This link joins a drop-out fuseholder to its hinge. Datum: hinge axis; x forward, z up, fuse shut, in mm.

- Hinge: open pockets 12.6 wide in cheeks 54 apart inside, 62 outside. Its roof, z 39.5 to 43.5, ends at x -11; a window 28 wide, open to the front from x -46, lets the lifting eye through.
- Fuseholder: 6 pivot at (13, 35.5), between arms 16.6 apart. Below it a tab 22 wide joins the arms, from x 14.1 forward and z 16 to 25 when shut. The tab must stop the holder there, and again when its top has folded back 35 degrees.
- Ejector lever: 24 wide, on a 5.9 shaft along the datum axis. It turns 70 degrees; its tail must then stop at z 9.5. One leg of its spring presses back at (-7.2, 11.5).
- Two contact strips, 9 wide, centred 17.5 either side, press forward with 110 N each at (-18, 9.4). They must help opening.
- Recoil pads 48 apart, hollowed to 13.2 radius above and behind the axis, must hold it down when shut.
- Lugs 39 apart, faces from (12.9, -3.8) to (13.8, -7.2), stop it at 150 degrees with about 23 N m.
- Fuse leader, 100 A: M8 stud at (-29, 10), pointing down and 35 degrees back.
- A stick with a 12 prong lifts it.
- Outdoors; 30,000 yearly.

So many faces at odd angles call for investment casting. Brass conducts and casts finely; silver serves the cams. The pivots are reamed and the stud's hole tapped afterwards.

Two legs, 46.5 mm across, stand either side of a 25 mm hollow for the ejector, whose roof is the tail's stop. Their backs are rounded cams. The strips press 9.4 mm above the axis, so they drive it open with 220 x 9.4 = 2.1 N m.

Journals 12 mm thick and 64 mm long span both cheeks. Rims 53 mm wide, of 12.5 mm radius, run under the recoil pads with 0.7 mm of play. A 16 mm web carries the fuseholder's pivot. An arched eye with a 15 mm hole takes the stick.

The legs' front faces meet the lugs at a mean lever of 8.75 mm, so 23 N m puts 1.3 kN on each. Over about 13 mm² that is 100 MPa, close to the brass's proof stress. The faces will bed in, and a drop test must settle it.

The neck between the legs and the fuseholder's pivot takes that stop in bending; the eye's thin stem relieves it little. It is 31 mm wide below and 16 mm above. At 5.9 mm deep it would have a section modulus of only about 110 mm³, and 23 N m would bend it at about 210 MPa, well past the proof stress. So the web's top there stands 4 mm higher, at about z 23.4. That makes the neck 9.9 mm deep, with about 300 mm³, and the stress about 77 MPa.

The model, in build123d:

```python
"""Trunnion."""

from math import asin, cos, degrees, radians, tan
from build123d import *

BOLT_D = 8
CAST_FILLET = 0.5
ROOF_Z = 43.5
JOURNAL_D = 12
JOURNAL_L = 64
FOLD = 35
FLIP = 70
TOGGLE_X, TOGGLE_Z, TOGGLE_BOSS_D, PIVOT_HOLE = 13, 35.5, 14, 6
WEB_W, GAP_W, ARCH_W, LEGS_W, RIMS_W = 16, 25, 31, 46.5, 53
GAP_L, GAP_ROUND, TAB_STOP_X = 38, 2.5, 14
OPENING_FLOOR, OPENING_TOP, OPENING_ROUND = 4.5, 13.5, 4
ARCH, EDGE_ROUND = [(2, OPENING_TOP, 12), (7.5, 11, 1.5), (10, 14.5, 1.5), (3, 17, 15), (-13, 17, 1)], 0.8
WEB = [(-25, 10, 1), (-10, 10, 1), (-10, 15, 1), (4, 15, 1), (8, 13, 1), (TAB_STOP_X, 20, 1), (TAB_STOP_X, TOGGLE_Z, 0), (7, TOGGLE_Z + 2, 0),
       (4.5, 24, 5), (-12, 23, 20), (-23, 20, 1)]  # high over the neck, which the stop at the lugs bends
CAM = (-18.5, 8.5, 10)  # the lobes stand behind and above the journals, so the strips push the toggle open; they follow for 45 degrees
LEG = [(0, 0, 0), (-1, -5.5, 0), (-13.5, -4.5, 2), CAM, (-16, 21, 4), (-9.5, 21, 2), (-7, 13, 0)]  # round the back of the opening
SHOULDER_AT, SHOULDER_LEAN = 11.5, 15  # the legs' front faces meet the hinge's lugs
RIM_R, RIM_ARC = 12.5, (-103, -40)  # the rims stay under the hinge's recoil pads for the first 60 degrees
STUD_PAD = (-29, 10)
STUD_ANGLE = 35
STUD_OUT = 23
STUD_FACE_D, STUD_BOSS_D, STUD_BOSS_L = 22, 17, 13
EYE_X, EYE_D, EYE_HOLE, EYE_T, EYE_ROUND = -17, 23, 15, 4.5, 1.8
EYE_ARCH, EYE_ARCH_R = (-13.5, 20), 25
EYE_STEM, EYE_STEM_W, EYE_STEM_T, EYE_STEM_BEND = [(-26.5, 41.3), (-36.5, 32), (-32, 18)], 7.5, 3.6, 12
EYE_NECK = [(-8, 44.3, 9, 3.5), (-2.5, 43.5, 4.5, 3.8), (3, 43, 7, 6), (8.5, 41.5, 11, 10), (16, 37.5, 12, 6)]  # x, z, width and height
FOLD_STOP_L, FOLD_STOP_R = 10, 3
FLIPPER_TAIL = -12
COIL_D = 10
COIL_WIRE = 1.8
COIL_TURNS = 9.22
COIL_LEG = 12
COIL_SHIFT = 0.8  # the legs of the ejector's spring push its coil forward and up, against the shaft
TAB_TOP = -10.5
UPWARD, DOWNWARD = (Align.CENTER, Align.CENTER, Align.MIN), (Align.CENTER, Align.CENTER, Align.MAX)


def turned(point, angle):
    """A point of a side view, turned clockwise about the origin."""
    return Vector(point).rotate(Axis.Z, -angle)


def corner(point, radius):
    return point.X, point.Y, radius


def rounded(corners, plane=Plane.XZ):
    """A face from corners given as (x, y, radius)."""
    with BuildSketch(plane) as face:
        with BuildLine():
            Polyline([c[:2] for c in corners], close=True)
        make_face()
        for x, y, radius in corners:
            if radius:
                fillet(face.vertices().sort_by_distance((x, y))[0], radius)
    return face.sketch


COIL_LEAN = 90 - 360 * (COIL_TURNS % 1)
FLIPPER_TOP = COIL_SHIFT - (COIL_D + COIL_WIRE) / 2
ANVIL_Z = turned((FLIPPER_TAIL, FLIPPER_TOP), FLIP).Y
LEG_SEAT_X = COIL_SHIFT + turned((-(COIL_D + COIL_WIRE) / 2, COIL_LEG), -COIL_LEAN).X
STUD = Pos(STUD_PAD[0], 0, STUD_PAD[1]) * Rot(0, 180 + STUD_ANGLE, 0)


def sector(radius, start, end):
    """Part of a disc in the side view, between two angles clockwise from the top."""
    with BuildSketch(Plane.XZ) as face:
        Circle(radius)
        Polygon((0, 0), turned((0, 2 * radius), end), turned((0, 2 * radius), start), align=None, mode=Mode.INTERSECT)
    return face.sketch


def slab(side, width):
    """A side view given a width and rounded edges."""
    with BuildPart() as part:
        extrude(side, width / 2, both=True)
        fillet(part.edges().filter_by(Plane.XZ), EDGE_ROUND)
    return part.part


def flipper_room():
    """The hollow between the trunnion's legs; its roof stops the tail of the ejector lever (the flipper)."""
    with BuildPart() as room:
        with Locations((0, 0, ANVIL_Z)):
            Box(GAP_L, GAP_W, GAP_L, align=DOWNWARD)
        fillet(room.edges().filter_by(Axis.X), GAP_ROUND)
    return room.part


def lifting_eye():
    """An arched ring, on a stem from the stud's boss and a neck from the toggle's."""
    with BuildPart() as eye:
        with BuildSketch(Plane.XZ), Locations(EYE_ARCH):
            Circle(EYE_ARCH_R + EYE_T / 2)
            Circle(EYE_ARCH_R - EYE_T / 2, mode=Mode.SUBTRACT)
        extrude(amount=EYE_D, both=True)
        with Locations((EYE_X, 0, EYE_ARCH[1])):
            Cylinder(EYE_D / 2, 2 * EYE_ARCH_R, align=UPWARD, mode=Mode.INTERSECT)
            fillet(eye.edges().filter_by(GeomType.LINE, reverse=True), EYE_ROUND)
            Hole(EYE_HOLE / 2)
        fillet(eye.faces().sort_by_distance((EYE_X, 0, 2 * ROOF_Z)).filter_by(lambda f: f.inner_wires())[0].inner_wires()[0].edges(), EYE_ROUND)
        with BuildLine(Plane.XZ) as stem:
            FilletPolyline(EYE_STEM, radius=EYE_STEM_BEND)
        with BuildSketch(Plane(stem.line @ 0, x_dir=(0, 1, 0), z_dir=stem.line % 0)):
            Ellipse(EYE_STEM_W / 2, EYE_STEM_T / 2)
        sweep()
        for x, z, width, height in EYE_NECK:
            with BuildSketch(Plane.YZ.offset(x)), Locations((0, z)):
                RectangleRounded(width, height, height / 3)
        loft()
    return eye.part


def trunnion_casting():
    arch = rounded([(ARCH[-1][0], ANVIL_Z, 1), (LEG_SEAT_X, ANVIL_Z, 1), (LEG_SEAT_X, OPENING_TOP, 1), *ARCH])
    foot, head = (Vector(z * tan(radians(SHOULDER_LEAN)) - SHOULDER_AT / cos(radians(SHOULDER_LEAN)), z) for z in (OPENING_FLOOR, TOGGLE_Z))
    opening = rounded([(0, foot.Y, 0), corner(foot, OPENING_ROUND), corner(head, 0), (0, head.Y, 0)])
    landing = degrees(asin((-TAB_TOP - FOLD_STOP_R) / FOLD_STOP_L))
    with BuildPart() as trunnion:
        extrude(rounded(LEG), LEGS_W / 2, both=True)
        extrude(sector(RIM_R, *RIM_ARC), RIMS_W / 2, both=True)
        extrude(opening, RIMS_W, both=True, mode=Mode.SUBTRACT)
        Cylinder(JOURNAL_D / 2, JOURNAL_L, rotation=(90, 0, 0))
        fillet(trunnion.edges().filter_by(GeomType.CIRCLE).filter_by(lambda e: e.is_closed), CAST_FILLET)
        add(slab(arch, ARCH_W))
        with BuildSketch(Plane.XZ, mode=Mode.PRIVATE) as web:  # with the toggle boss, and the nose that ends the fold
            add(rounded(WEB, Plane.XY))
            with Locations((TOGGLE_X, TOGGLE_Z)):
                Circle(TOGGLE_BOSS_D / 2)
                SlotCenterPoint(turned((FOLD_STOP_L / 2, 0), landing - FOLD), (0, 0), 2 * FOLD_STOP_R)
        add(slab(web.sketch, WEB_W))
        with Locations(STUD):  # the boss that the leader is clamped on
            Cone(STUD_BOSS_D / 2, STUD_FACE_D / 2, STUD_BOSS_L, align=DOWNWARD)
        add(lifting_eye())
        add(flipper_room(), mode=Mode.SUBTRACT)
    return trunnion.part


with BuildPart() as trunnion:
    add(trunnion_casting())
    with Locations(Plane.XZ), Locations((0, 0), (TOGGLE_X, TOGGLE_Z)):
        Hole(PIVOT_HOLE / 2)
    with Locations(STUD):
        Hole(BOLT_D / 2, STUD_OUT)

result = trunnion.part
```
